- The pivot for a swinging mower knife, under a cutter bar at 3000 rpm.
- The knife is 3 mm thick, has a 20.5 mm hole and needs 0.5 mm of free height.
- A countersunk M10 screw (head 22.4 mm, 90°) comes from below. It passes the bush and the bar's 10.5 mm hole, and takes a nut on top.
- The bush must stand still on the bar, so that only the knife moves.
- Load: 2.7 kN outwards from the knife.
- The underside is scraped by sand and stones, and the screw must still come out after a season.
- 600 a year plus spares.

If the screw clamped the knife itself, the knife could not swing. So the bush carries the clamping force: its barrel is 3.5 mm long above the flange, 0.5 mm more than the knife's thickness, and seats on the bar.

The barrel is 20 mm in diameter. The knife presses on it with 2700 / (20 × 3) = 45 MPa. That is modest, but sand gets in between, so I turn the bush from C45 and harden it.

The flange is 30 mm wide and 5 mm thick, and holds the knife up. A countersink takes the screw's head flush, so the hard flange wears and the hexagon socket stays usable. About 4 mm of flange remains around the head.

The bore is 10.2 mm, close on the screw. Blackening finishes the part without building up on the running surface.

CAD program (FreeCAD, mm):

```python
"""Knife bush. Its hard flange shields the screw's sunk head."""

import FreeCAD as App
import Part
from FreeCAD import Vector

KNIFE_T = 3
KNIFE_BUSH, KNIFE_BUSH_BORE, KNIFE_FLANGE, KNIFE_FLANGE_T, KNIFE_PLAY = 20, 10.2, 30, 5, 0.5  # clamped to the bar: only the knife swings
SUNK_HEAD = 22.4  # ISO 10642, M10
HAT_LEAD_IN = 0.3
KNIFE_BUSH_LONG = KNIFE_FLANGE_T + KNIFE_T + KNIFE_PLAY


def top_hat(bore, barrel, flange, thick, long):
    """A flanged sleeve that a bolt clamps; what it carries turns on its barrel."""
    sleeve = Part.makeCylinder(flange / 2, thick)
    body = Part.makeCylinder(barrel / 2, long - HAT_LEAD_IN)
    lead_in = Part.makeCone(barrel / 2, barrel / 2 - HAT_LEAD_IN, HAT_LEAD_IN, Vector(0, 0, long - HAT_LEAD_IN))
    sleeve = sleeve.fuse(body).fuse(lead_in).removeSplitter()
    return sleeve.cut(Part.makeCylinder(bore / 2, long + 2, Vector(0, 0, -1)))


bush = top_hat(KNIFE_BUSH_BORE, KNIFE_BUSH, KNIFE_FLANGE, KNIFE_FLANGE_T, KNIFE_BUSH_LONG)
bush = bush.cut(Part.makeCone(SUNK_HEAD / 2, 0, SUNK_HEAD / 2))

result = bush.removeSplitter()
Part.show(result)
```
